The can of a potted transformer is made of two folded sheets and a cap. Along each side, a flange of the back panel lies inside the side wall and is joined to it only by spot welds. Liquid epoxy would escape between the spots, so the flange's edge must be sealed before filling.

- Flange: 1.5 mm thick, flat against the wall, with a straight edge 18 mm above the outside of the back.
- The seal must cover the edge from the potting's surface to the bead that already seals the cap's seam, a distance of 223 mm.
- Room: a steel angle inside the can ends 6.5 mm from the side wall, at the height of this edge.
- The can stands on its cap while it is filled. The epoxy is filled with 75% sand and weighs about 2000 kg/m3, so the pressure at the lower end is 2000 x 9.81 x 0.223 = 4.4 kPa.
- Surfaces are powder-coated. In service the case may reach 98 °C.
- Two per transformer, so 4,000 a year.

What has to be closed is a long, thin gap between two sheets, whose width changes from one spot weld to the next. A bead of silicone sealant follows it, adheres to the paint on both sheets and stands 98 °C. It is run from a gun while the can lies on that side, so the sealant settles into the corner and doesn't sag.

The bead is 8 mm wide and centred on the flange's edge, with 4 mm on the wall and 4 mm on the flange. If the gun wanders by a millimetre or two, both sheets are still covered.

It stands 3.5 mm off the wall. Over the 1.5 mm flange that leaves 2 mm of sealant, and the steel angle is still 3 mm away. The pressure of 4.4 kPa is small and pushes the bead against the sheets.

At 223 mm long, it starts at the potting's surface and runs into the cap's bead, so no open corner is left between the two.

CAD program (OpenSCAD, mm):

```openscad
// Lap seal. A bead over the edge of the back's flange, which keeps the resin out of the spot-welded lap.
// The origin is on the side wall's inner face, level with the flange's edge and halfway along the bead.
// x runs along the can, +y away from the wall and +z away from the back.

$fn = 96;
eps = 0.01;

LENGTH = 394;
SHEET = 1.5;
BARRIER_X = 152;  // from the can's open end to the inner face of a plate that shuts off the potting
FOAM_T = 8;  // a foam sheet that lies on the potting, behind that plate
FOAM_X = BARRIER_X + 4;  // room between plate and foam, also for the scatter of the potting's level
POTTING_X = FOAM_X + FOAM_T;
SEAL_T = 5.5;
LAP_SEAL_W = 8;
LAP_SEAL_T = 3.5;
LAP_SEAL_L = LENGTH - SHEET - SEAL_T - POTTING_X;

module profile() {
    difference() {
        translate([0, -LAP_SEAL_W / 2])
            square([LAP_SEAL_T, LAP_SEAL_W]);
        translate([-eps, -LAP_SEAL_W])
            square([SHEET + eps, LAP_SEAL_W]);
    }
}

rotate([90, 0, 90])
    linear_extrude(height = LAP_SEAL_L, center = true)
        profile();
```
